- Under the body of a two-legged robot, this part holds the front end of the left hip's fore-and-aft roll axis.
- Datum: the roll axis where it meets the shoulder of its steel pin. Measure outboard, forward and up.
- Pin: spigot 8 mm in diameter, 6 long, pointing forward, with an M4 thread in its end. Its bearing's middle is 6 behind the shoulder.
- Body floor: underside 61 up. M5 screws come down at 19 inboard and 9 outboard, both 5 forward; a 4 mm dowel at 5 inboard, 5 forward.
- Lower body shell, 3 thick: an M3 screw enters square to it at 4 inboard, 27 forward, 40 up. The shell leans 10° there, its lower edge to the rear.
- Moving hip: starts 1 behind the shoulder, save below the axis, where it reaches 21 forward and comes within 16 of the axis inboard and 20 outboard. On the outboard side it sweeps a radius of 24, and 29 from 30 behind. The raised thigh passes this part 14.5 outboard.
- Load: 600 N up or down at the bearing.
- 20 a year.

A 600 N load sits 6 mm behind the part that carries it, so tipping matters more than strength. I mill the bracket from 7075: a 10 mm plate that hangs from the floor and narrows toward the pin.

The load's line lies 11 mm behind the floor screws and outside the plate's own top face. A 5 mm gusset along the outer edge runs 46 mm back under the floor, so an upward push falls within the seat. A downward pull tips the bracket about the plate's front edge, where the gusset can't help: the two floor screws then hold 600 x 16 / 5 = 1920 N. The outboard one bears some 1300 N of it, well under the 4 kN or so that an M5 clamps with. The gusset's lower edge starts 25 mm above the axis and rises to the rear, which clears the moving hip. Two 8 mm holes lighten it.

The pin's spigot enters a reamed 8 mm bore, 6.5 deep, and an M4 screw draws it home from the front. Lead-ins leave 5.2 mm of the spigot in contact, so the mean bearing pressure is 600 / (8 x 5.2) = 14.4 MPa. The load acts 9 mm behind the spigot's middle, which adds up to 6 x 600 x 9 / (8 x 5.2²) = 150 MPa at the edge if the pin's shoulder takes no share. Those 164 MPa are about a third of 7075's yield strength. A 12 mm round lug reaches forward to the shell and ends parallel to its leaning wall. A sickle-shaped window takes mass out of the plate.

CAD program (CadQuery, mm):

```python
"""Left pelvis bracket, in the robot's frame: x to its left, -y forward, z up from the ground. The brief's datum lies at x = 40, y = -56, z = 413."""

import math
import cadquery as cq

X, Y, Z = cq.Vector(1, 0, 0), cq.Vector(0, 1, 0), cq.Vector(0, 0, 1)


def sin(angle):
    return math.sin(math.radians(angle))


def cos(angle):
    return math.cos(math.radians(angle))


PITCH = {2: 0.4, 2.5: 0.45, 3: 0.5, 4: 0.7, 5: 0.8, 6: 1, 8: 1.25, 12: 1.5}
CLEARANCE = {2: 2.4, 2.5: 2.9, 3: 3.4, 4: 4.5, 5: 5.5, 6: 6.6, 8: 9}
LEAD_IN = 0.4
TYRE_D = 200
ROLL_X = 40
THIGH_SLOPE, SHANK_SLOPE, SHANK_L = 43, 40, 250
HIP_V = -6
KNEE = (18, 249)
HIP_Z = TYRE_D / 2 + SHANK_L * sin(SHANK_SLOPE) + KNEE[1] * sin(THIGH_SLOPE) - (KNEE[0] - HIP_V) * cos(THIGH_SLOPE)
BRACKET_Y, BRACKET_T, BRACKET_R, GUSSET_T, PIN_SPIGOT = -66, 10, 14, 5, 6
BRACKET_SCREWS, BRACKET_DOWEL = (21, 49), 35
BRACKET_FOOT, BRACKET_RIB = HIP_Z - 10, (4, 2)  # the rib along its outer edge: width and height
TORSO_FRONT = -99
SHELL_T = 3
HEM_FRONT = -81
HEM_Z = 442
CREASE_Z = 542
SHELL_PLAY = 0.1
FLOOR_Z = 474
LUG_X = 36
LUG_Z = 453


def outline(plane, depth, *corners):
    """A polygon on the plane, extruded: corners (u, v) or (u, v, radius)."""
    body = plane.polyline([c[:2] for c in corners]).close().extrude(depth)
    for u, v, radius in (c for c in corners if len(c) > 2):
        middle = plane.plane.toWorldCoords((u, v, depth / 2)).toTuple()
        body = body.edges(cq.selectors.NearestToPointSelector(middle)).fillet(radius)
    return body


def side_view(x):
    """The plane across x: u is y, v is z."""
    return cq.Workplane("YZ", origin=(x, 0, 0))


def front_view(y):
    """The plane across y: u is x, v is z; it faces -y."""
    return cq.Workplane("XZ", origin=(0, y, 0))


def drilled(body, points, out, d, depth):
    """Holes that enter at the points against out."""
    for p in points:
        body = body.cut(cq.Solid.makeCylinder(d / 2, depth, cq.Vector(p), -out))
    return body


def reamed(body, points, out, d, depth):
    for p in points:
        body = body.cut(cq.Solid.makeCone(d / 2 + LEAD_IN, d / 2, LEAD_IN, cq.Vector(p), -out))
    return drilled(body, points, out, d, depth)


def tapped(body, points, out, size, depth):
    """Blind: the tap drill goes two pitches further."""
    body = drilled(body, points, out, size, depth)
    return drilled(body, points, out, size - PITCH[size], depth + 2 * PITCH[size])


def hem(z, top, low):
    """A size of the torso's tapered part at the height z."""
    return top + (low - top) * (CREASE_Z - z) / (CREASE_Z - HEM_Z)


def on_front(x, z):
    lean = (HEM_FRONT - TORSO_FRONT) / (CREASE_Z - HEM_Z) * (z < CREASE_Z)
    return cq.Vector(x, max(hem(z, TORSO_FRONT, HEM_FRONT), TORSO_FRONT), z), cq.Vector(0, -1, -lean).normalized()


def pelvis_bracket(window):
    """Drawn on the left."""
    outer, rear = ROLL_X + BRACKET_R, BRACKET_Y + BRACKET_T
    point, out = on_front(LUG_X, LUG_Z)
    bracket = outline(
        front_view(rear), BRACKET_T,
        (15, FLOOR_Z), (15, 466, 6), (5, 458, 4), (5, 444, 4), (ROLL_X - 8, BRACKET_FOOT, 6), (outer, BRACKET_FOOT, 3), (outer, FLOOR_Z),
    ).cut(window)
    rib_foot, rib_top = BRACKET_FOOT + 3, HEM_Z + 2
    rib = (
        front_view(BRACKET_Y)
        .moveTo(outer - BRACKET_RIB[0] / 2, (rib_foot + rib_top) / 2)
        .rect(BRACKET_RIB[0], rib_top - rib_foot)
        .extrude(BRACKET_RIB[1])
    )
    gusset = outline(side_view(outer), -GUSSET_T, (rear, 438), (-44, 438, 6), (-10, 464, 6), (-10, FLOOR_Z), (rear, FLOOR_Z))
    bracket = bracket.union(rib).union(gusset)
    bracket = drilled(bracket, [(outer, -46, 447), (outer, -34, 460)], X, 8, GUSSET_T)
    bracket = drilled(bracket, [(ROLL_X + 7.5, BRACKET_Y, HIP_Z - 1), (ROLL_X + 4.5, BRACKET_Y, HIP_Z - 7)], -Y, 2.5, BRACKET_T)

    # the lower shell's lug
    inside_shell = cq.Plane(origin=point - out * (SHELL_T + SHELL_PLAY), xDir=X, normal=out)
    lug = (
        front_view(BRACKET_Y)
        .moveTo(LUG_X, LUG_Z + 1)
        .circle(6)
        .extrude(20)
        .cut(cq.Workplane(inside_shell).rect(40, 40).extrude(20))
    )
    bracket = bracket.union(lug)
    bracket = tapped(bracket, [point], out, 3, 11)
    bracket = reamed(bracket, [(ROLL_X, rear, HIP_Z)], Y, 8, PIN_SPIGOT + 0.5)
    bracket = drilled(bracket, [(ROLL_X, rear, HIP_Z)], Y, CLEARANCE[4], BRACKET_T)
    bracket = tapped(bracket, [(x, BRACKET_Y + BRACKET_T / 2, FLOOR_Z) for x in BRACKET_SCREWS], Z, 5, 10)
    return reamed(bracket, [(BRACKET_DOWEL, BRACKET_Y + BRACKET_T / 2, FLOOR_Z)], Z, 4, 7)


# a sickle
window_plane = front_view(BRACKET_Y + BRACKET_T)
window = (
    outline(window_plane, BRACKET_T, (16, 440), (26, 425), (46, 423), (48.5, 440))
    .cut(front_view(BRACKET_Y + BRACKET_T).moveTo(44, 424.5).circle(8.5).extrude(BRACKET_T))
)
window = window.edges("|Y").filter(lambda e: abs(e.Center().x - 26) > 0.1).fillet(3.2)
window = window.edges("|Y").filter(lambda e: abs(e.Center().x - 26) < 0.1).fillet(6)

result = pelvis_bracket(window)
```
